- Spreads the light of four small lamps evenly over a panel of four icons, and holds the icon film in place. The lamps always light together.
- Datum: the top of the lamp board, under the middle of the panel. The lamps stand round that point.
- The panel's outer face is 10.6 mm above the datum and slopes 9.5° toward the tail.
- Its window is 12.2 x 18 mm. Behind it, 0.7 mm under the face, is a recess of 13.6 x 19.2.
- The film lies in the recess first and is 0.25 mm thick.
- The board is screwed up from below afterwards and closes the space.
- Load: a thumb that misses the power button, 5 N.
- 200,000 a year, for a drone where each gram counts.

The board closes the space from below, so a plate on a foot can be trapped between film and board, with no screw or glue. Milky polypropylene scatters the light and moulds thin.

The plate is 13.3 x 18.9 mm and about 0.7 thick. It drops into the recess with 0.15 mm all round and overlaps the window's edge by about 0.5, so it backs the film along its whole border. Plate and foot together are 9.84 mm high in the middle, 0.2 more than the room between film and board, so the thin plate and the board bow a little and press the film against the frame. With a height of exactly 9.64, a foot moulded 0.1 mm short would leave the film loose; now such a foot still presses. The plate slopes with the panel, while the foot stands upright on the board.

The foot is a cross with arms 0.7 mm thick and 4.4 long, about 9 mm tall. A cross stands steadily in the middle and leaves its four corners open for the lamps. It needs little plastic: 5 N on 5.7 mm² is 0.9 MPa. The plate bears more when the thumb lands at the window's end: of a pad 10 mm long, 3.4 N lies beyond the cross, 3.4 mm out on average. That is 12 N mm, or 10 MPa across the plate, against a yield of about 30. If the plate alone took up the foot's extra 0.2 mm, the bow would add about 6 MPa there. Over the plate's width, where the window's edge is only 3.9 mm from the cross, it would be about 19, still below yield. Its arms thicken slightly toward the plate for draft. The mould parts along the sloping plate.

The part in CadQuery (millimetres):

```python
"""Diffuser. A milky plate that traps the icon film under the panel's frame; its cross-shaped foot stands on the panel board, between the lamps that light all the icons together. The brief's datum lies at (0, 9, 39.2), and +y points to the tail."""

import math
import cadquery as cq

WALL = 0.7
DRAFT = 0.55
PANEL_Y, PANEL_Z, PANEL_SLOPE = 9, 49.8, 9.5
PANEL_WINDOW = (12.2, 18)
FILM_T = 0.25
DIFFUSER_T = 0.7
BOARD_T = 0.8
PANEL_BOARD_Z = 38.4
FOOT_PRESS = 0.2  # the foot is so much longer than its room, so that the plate presses the film against the frame
SLOPE = math.tan(math.radians(DRAFT))
PANEL_PLANE = cq.Plane(cq.Location((0, PANEL_Y, PANEL_Z), (-PANEL_SLOPE, 0, 0)))


def rib(width, length, root, tip):
    """A drafted rib along z, centred on the panel, with these sizes at its tip."""
    growth = 2 * SLOPE * abs(tip - root)
    return (
        cq.Workplane("XY", origin=(0, PANEL_Y, tip))
        .rect(width, length)
        .workplane(offset=root - tip)
        .rect(width + growth, length + growth)
        .loft(ruled=True)
    )


foot = PANEL_BOARD_Z + BOARD_T - FOOT_PRESS
above = (
    cq.Workplane(PANEL_PLANE)
    .workplane(offset=-WALL - FILM_T - DIFFUSER_T / 2)
    .rect(40, 40)
    .extrude(20)
)
cross = rib(WALL, 4.4, 52, foot).union(rib(4.4, WALL, 52, foot)).cut(above)

outline = (
    cq.Sketch()
    .rect(PANEL_WINDOW[0] + 1.1, PANEL_WINDOW[1] + 0.9)
    .vertices()
    .fillet(1)
    .reset()
    .faces()
    .val()
    .moved(PANEL_PLANE.location * cq.Location((0, 0, -WALL - FILM_T)))
)
plate = cq.Solid.extrudeLinear(outline, cq.Vector(0, 0, -DIFFUSER_T * 1.05))

result = cross.union(cq.Workplane(obj=plate))
```
